Design the lid of a robot vacuum's dust bin. The user grips it to lift the whole bin, about 0.3 kg full, and should see the dust through it. z = 0 is the bin's rim; x and y are from the robot's centre, tail toward +y.

The rim is a T: 90 mm wide from y −32 to 7.5, then 124 wide to y 59, with 2 mm walls. The bin rises through a frame with 0.6 mm round it. A panel closes over everything at z 4.5, and must keep the bin down. Magnets, 6 × 3 mm, sit in the bin at (±53, 17), tops at z −3.2.

A filter 112 mm wide stands across the bin, front face at y 44.8, top at z −3. Only its frame outside x ±51.5 may be touched, and the lid should hold it back against the 3 mm foam gasket behind it, which is squeezed to 2.1 mm. Dirt enters below z −15.5, from y −19 to −3. 200,000 yearly.

There is only 4.5 mm above the rim, so no handle can stand up. I sink two finger wells instead, 44 × 16 mm and 9 mm deep from the lid's top, and leave a bar 8 mm wide between them to pinch. Their undersides end at z −9, 6.5 mm above the dirt's inlet.

The plate is 2 mm thick and follows the rim. A ring 2.5 mm deep drops inside the walls with 0.15 mm of play and locates it. Magnets in two short posts face those in the bin across 0.2 mm, so the lid comes off by hand yet carries the bin. That pull needs a test with a full bin.

Two wedges reach down in front of the filter from x 52 outward. They touch only its frame, and their sloped tips push it back as the lid goes on. Two studs rise to 0.1 mm below the panel, which so keeps the bin down.

Clear ABS shows the dust, and moulding forms all of this in one shot. The wedges' ends are 9.5 mm tall at x ±52 and, under the ring, 7 mm at x ±58.8. Upright, they would drag in the mould, so they taper by 0.55° toward the tips, which takes only 0.1 mm off each end.

The model, in CadQuery:

```python
"""Bin lid. Heights are the robot's: the bin's rim, z = 0 in the brief, lies at z 73 here (BIN_TOP)."""

import math
import cadquery as cq

DRAFT, CORE_DRAFT = 0.7, 0.55
WALL, FLOOR = 2.0, 2.5
COVE = 1.0
DECK = 80
PANEL_UNDER = DECK - FLOOR
BIN_DEEP = (-62, 62, 7.5, 59)
BIN_NOSE = (-45, 45, -32, 20)
BIN_TOP = 73
MAGNET_D = 6
MAGNET_T = 3
BIN_MAGNETS = [(53, 17), (-53, 17)]


def tan(a): return math.tan(math.radians(a))


def grown(box, by): return box[0] - by, box[1] + by, box[2] - by, box[3] + by


def turned(points, x, y):
    """A section (radius, z) revolved about the upright through x, y."""
    return cq.Workplane("XZ", origin=(x, y, 0)).polyline(points).close().revolve(360, (0, 0, 0), (0, 1, 0))


def bin_plan(by, height):
    """The bin's T-shaped plan, grown by so much, extruded from the rim."""
    (x0, x1, y0, y1), (n0, n1, front, _) = grown(BIN_DEEP, by), grown(BIN_NOSE, by)
    notch = 1 if by >= 0 else 0.2

    def in_notch(e):
        return abs(e.Center().y - y0) < 0.01 and abs(abs(e.Center().x) - n1) < 0.01

    return (
        cq.Workplane("XY", origin=(0, 0, BIN_TOP))
        .polyline([(n0, front), (n1, front), (n1, y0), (x1, y0), (x1, y1), (x0, y1), (x0, y0), (n0, y0)])
        .close()
        .extrude(height)
        .edges("|Z").filter(lambda e: not in_notch(e)).fillet(5 + by)
        .edges("|Z").filter(in_notch).fillet(notch)
    )


def well(y, length, width, z0, z1, r, cove):
    """A rounded pad, true to size at z0, that narrows down to a rounded rim at z1."""
    plan = cq.Sketch().rect(length, width).vertices().fillet(r)
    return (
        cq.Workplane("XY", origin=(0, y, z0))
        .placeSketch(plan)
        .extrude(z1 - z0, taper=DRAFT)
        .faces("<Z").edges().fillet(cove)
    )


FILTER_Y = 44.2
FILTER_SIZE = (112, 51)


def filter_wedges(root, reach):
    """They press the filter on to its gasket."""
    face = FILTER_Y - 0.05 + FILTER_SIZE[1] * tan(DRAFT)  # it leans with the bin's wall
    # their ends taper toward the tips, to leave the mould
    ends = (
        cq.Workplane("XY", origin=(0, 45, root))
        .pushPoints([((52 + reach) / 2, 0), (-(52 + reach) / 2, 0)])
        .rect(reach - 52, 10)
        .extrude(-11, taper=CORE_DRAFT)
    )
    return (
        cq.Workplane("YZ")
        .polyline([(face - 2.4, root), (face, root), (face - 0.07, root - 6), (face - 1.8, root - 10), (face - 2.3, root - 10)])
        .close()
        .extrude(reach + 1, both=True)
        .intersect(ends)
    )


lid = bin_plan(0, WALL)

rim_inside = (
    cq.Workplane("XY", origin=(0, 0, BIN_TOP))
    .polyline([(-41.5, -28.5), (41.5, -28.5), (41.5, 11), (58.5, 11), (58.5, 55.5), (-58.5, 55.5), (-58.5, 11), (-41.5, 11)])
    .close()
    .extrude(60 - BIN_TOP)
    .edges("|Z").fillet(1.5)
)
lid = lid.union(bin_plan(-WALL - 0.15, -2.5).cut(rim_inside))

mouth = BIN_TOP - MAGNET_T
post_r = 8.6 / 2
pocket_r = (MAGNET_D + 0.15) / 2
for x, y in BIN_MAGNETS:
    post_top = BIN_TOP + 0.5
    lid = lid.union(turned([(0, mouth), (post_r, mouth), (post_r + (post_top - mouth) * tan(DRAFT), post_top), (0, post_top)], x, y))
    # a bore with a lead-in at its mouth; it narrows toward its floor
    lid = lid.cut(turned([(0, mouth), (pocket_r + 0.2, mouth), (pocket_r, mouth + 0.2), (pocket_r - MAGNET_T * tan(CORE_DRAFT), BIN_TOP), (0, BIN_TOP)], x, y))

lid = lid.union(filter_wedges(BIN_TOP + 0.5, 58.8))

for y in (2, 26):  # finger wells either side of the grip
    lid = lid.union(well(y, 48, 20, BIN_TOP + 0.5, BIN_TOP - 9, 6, COVE + WALL))
    # a cove round its foot
    foot = cq.selectors.BoxSelector((-24.5, y - 10.5, BIN_TOP - 0.1), (24.5, y + 10.5, BIN_TOP + 0.1), boundingbox=True)
    lid = lid.edges(foot).fillet(COVE)
    lid = lid.cut(well(y, 44, 16, BIN_TOP + WALL, BIN_TOP - 7, 4, COVE))

# the panel keeps the bin down on these
rods = (
    cq.Workplane("XY", origin=(0, 0, BIN_TOP + 1))
    .pushPoints([(45, 34), (-45, 34)])
    .circle(4 / 2)
    .extrude(PANEL_UNDER - 0.1 - (BIN_TOP + 1))
)
lid = lid.union(rods)

result = lid
```
